When power fails, a sprung pin must catch a toothed wheel on a robot's motor shaft. You design the wheel.

It sits loose on a Ø45 shaft, squeezed between two friction linings of Ø59, and slips at 9 N·m. The pin is Ø8, with its axis 42 mm from the shaft's. A Ø2.5 rod on the same axis always stands up past the wheel.

Withdrawn, the pin's end is 0.6 mm under the wheel; fully out, it reaches 2.4 mm above the wheel's underside. It weighs 6 g, has a 0.3 mm chamfer, and its spring gives 1 N falling to 0.3 N. The shaft turns at up to 2670 rpm and drives a 160:1 gear. The joint may move 0.85° at most before the catch. It runs dry. Make 800 a year.

The number of teeth decides how far the joint moves before the catch. Over the pin's first 1.2 mm the spring gives at least 0.72 N, so the sums take 0.7 N. The pin then needs 3.9 ms to rise 0.9 mm, which brings its chamfer past the wheel's underside. At 2670 rpm the shaft turns 63° meanwhile, and a whole pitch more if a tooth has just knocked the pin back. With three teeth the joint could move (63° + 120°) / 160 = 1.14°, which is 0.29° too far, and with four 0.96°. So the wheel has five: (63° + 72°) / 160 = 0.84°. A joint at rest moves up to one pitch, 72° / 160 = 0.45°.

The width of the teeth decides whether the pin gets in. They are 8 mm wide and block the pin over about 21.4°, which leaves gaps of 50.6°. At 2670 rpm a gap lasts 3.16 ms, in which a pin that already presses on a tooth rises ½ × 0.7/0.006 × 0.00316² = 0.58 mm into the wheel, past its chamfer. Teeth 13 mm wide would let it in by only 0.43 mm. A pin that a tooth has knocked back to its stop has the whole pitch, 4.5 ms. It rises 1.18 mm, which also puts 0.58 mm into the wheel.

The tips are Ø80.5. They overlap the pin by 2.25 mm and pass its rod with 0.5 mm to spare.

At slip a tooth takes about 225 N, which bends its root to some 80 MPa. So 2 mm sheet is ample, and the extended pin spans its full thickness. Spring steel resists the blows on the flanks. The wheel is laser cut and tumbled, with 1.5 mm radii at the roots. Its bore has 0.3 mm play on the shaft.

The model, in OpenSCAD:

```openscad
// Shoulder ratchet.

$fn = 96;

RATCHET = 2;
RATCHET_TEETH = 5;  // at full speed fewer would let the joint move too far before the catch
PUSH_ROD = 2.5;

journal_r = 22.5;
ball_r = 29;
pin_r = ball_r + 13;

ring_r = journal_r + 9;
tip_r = pin_r - PUSH_ROD / 2 - 0.5;
tooth_width = round(0.25 * ring_r);
root_fillet = 1.5;

module wheel() {
    difference() {
        intersection() {
            offset(r = -root_fillet) offset(delta = root_fillet) union() {
                circle(ring_r);
                for (i = [0 : RATCHET_TEETH - 1])
                    rotate(i * 360 / RATCHET_TEETH)
                        translate([0, -tooth_width / 2])
                            square([pin_r, tooth_width]);
            }
            circle(tip_r);
        }
        circle(journal_r + 0.15);
    }
}

linear_extrude(RATCHET) wheel();
```
